Please design the corner upright for a clean equipment cabinet of up to 700 kg. It runs from 100 to 2000 mm above the floor. At the most heavily built corner, rails 80 mm wide and 80 mm high are welded to its two inward sides; their undersides lie at 100, 1440 and 1920 mm, and none may be wider than the upright. At the two rear corners, one more such rail is welded to one of these sides, with its underside at 700 mm.

A foot plate is welded under it and a lifting-eye plate into its top. The M16 foot and the M16 eye both sit 30 mm from the two outer faces. On an uneven floor two uprights may carry everything, about 3500 N each.

If someone pushes one upright with 300 N at the middle rail, it may move 0.4 mm at most. Nothing may trap dust. We need 240 a year.

The push decides the section, not the weight. Between the lower and middle rails, 1260 mm are free at a corner without the rail at 700 mm, which is the worse case. I take the upright as held at both ends and choose square tube, 80 x 80 x 4 mm, in mild steel S235.

Its stiffness is 12 x 210 000 x 1.09 x 10⁶ / 1260³ = 1370 N/mm, so 300 N moves it 0.22 mm. A 60 x 60 x 4 tube would move about 0.5 mm and fail.

The 80 mm faces also match the rails' width. The tube's area is about 1160 mm², so 3500 N adds only 3 MPa of direct stress. The foot sits 10 mm off the tube's centre each way, which adds a similar amount in bending.

The piece is sawn square to 1900 mm and has no holes. The plates welded at both ends close it except for their threaded holes, which lie outside the clean room.

CAD program (FreeCAD, mm):

```python
"""Post. The origin is the middle of its length, 1050 mm above the floor."""

import FreeCAD as App
import Part
from FreeCAD import Vector

TUBE, TUBE_WALL, TUBE_R = 80, 4, 10
FRAME_Z = 100
FRAME_TOP = 2000


def prism(width, radius, length):
    """A square bar along Z about the origin, with rounded long edges."""
    bar = Part.makeBox(width, width, length, Vector(-width / 2, -width / 2, -length / 2))
    long_edges = [e for e in bar.Edges if abs(e.CenterOfMass.z) < 1e-6]
    return bar.makeFillet(radius, long_edges)


def tube(length, wall=TUBE_WALL):
    """A hollow section about the origin."""
    outer = prism(TUBE, TUBE_R, length)
    inner = prism(TUBE - 2 * wall, TUBE_R - wall, length)
    return outer.cut(inner)


post = tube(FRAME_TOP - FRAME_Z)

result = post
Part.show(result)
```
